Design the plate that carries a dust brush round a router's cutter. It floats on the sheet and is lifted for tool changes. Datum: spindle axis; y points back to the machine.

- Two air cylinder rods, M10 x 1.25, at x = ±76, y = 30, carry it. They lift with 240 N each.
- When lifted, it passes up round the spindle's 80 mm nose.
- The brush is an oval ring, 112 wide, from y = -191 to 56, fixed from below by two M4 screws at x = ±45, y = -67.5.
- An aluminium hose stub, 70 mm bore, is welded on top at y = -135 and leans forward.
- In the tool rack, neighbouring tools stand at x = ±98, y = 0. Their tapers are up to 32 mm in diameter at this height, and the plate goes in between them from behind.
- At the ends of the head's travel, covers stand at x = ±98; allow 5 mm of overrun.

It should be light, since its weight rests on the work.

Low weight and a welded aluminium stub both point to aluminium: 6061-T6, cut from 10 mm plate. It comes to about 0.64 kg.

The rack sets the outline. Between the neighbouring tapers there is 2 x (98 - 16) = 164 mm, and the front part is 130 wide, so 17 mm stays free on each side. That still covers the 112 mm brush. The rods are wider apart, so the plate grows two ears, but only behind y = 17, where they never reach the row of tools. The ears end at x = ±87: 11 mm from the covers, 6 mm after overrun.

The spindle hole is 90 mm, 5 mm clear of the nose all round. A 70 mm hole matches the stub's bore, with 55 mm of plate between the two.

The rods screw straight into the plate; 10 mm gives eight turns of M10 x 1.25. Two M4 threads hold the brush. The front corners are rounded to 50 mm.

The model, in OpenSCAD:

```openscad
// Dust foot. Narrow enough to pass between the holders in the rack, and inside the covers at both ends of the head's travel along x.

$fn = 180;
eps = 0.01;

BLOCK_H = 30;
PLATE_T = 20;
RISER_H = 40;
SLIDE_Y = -PLATE_T - RISER_H - BLOCK_H;
SPINDLE_BACK = 70;
SPINDLE_Y = SLIDE_Y - PLATE_T - SPINDLE_BACK;
CYLINDER_X = [-76, 76];
CYLINDER_Y = -150;
DUST_T = 10;
DUST_W = 130;
DUST_HOLE = 90;
STUB_Y = -135;
BRUSH_SCREWS = [for (x = [-45, 45]) [x, STUB_Y / 2]];
HOSE_D = 75;
STUB_WALL = 2.5;

half = DUST_W / 2;
ear = CYLINDER_X[1] + 11;
y = CYLINDER_Y - SPINDLE_Y;

front = STUB_Y - 60;
ear_front = y - 13;
ear_back = y + 32;
front_r = 50;
ear_r = 10;
back_r = 20;

module hole(points, d) {
    for (p = points)
        translate([p[0], p[1], -eps])
            cylinder(d = d, h = DUST_T + 2 * eps);
}

module outline() {
    // Body, rounded at the front
    hull() {
        for (side = [-1, 1])
            translate([side * (half - front_r), front + front_r])
                circle(front_r);
        translate([-half, ear_front])
            square([DUST_W, ear_r]);
    }

    // Ears
    hull()
        for (side = [-1, 1]) {
            translate([side * (ear - ear_r), ear_front + ear_r])
                circle(ear_r);
            translate([side * (ear - back_r), ear_back - back_r])
                circle(back_r);
        }

    // Fillets between the body and the ears
    for (side = [0, 1])
        mirror([side, 0])
            difference() {
                translate([half - 1, ear_front - ear_r])
                    square(ear_r + 1);
                translate([half + ear_r, ear_front - ear_r])
                    circle(ear_r);
            }
}

difference() {
    linear_extrude(DUST_T)
        outline();
    hole([[0, 0]], DUST_HOLE);
    hole([[0, STUB_Y]], HOSE_D - 2 * STUB_WALL);
    hole([for (x = CYLINDER_X) [x, y]], 10);  // M10 x 1.25, the rod of an ISO 6432 cylinder
    hole(BRUSH_SCREWS, 4);
}
```
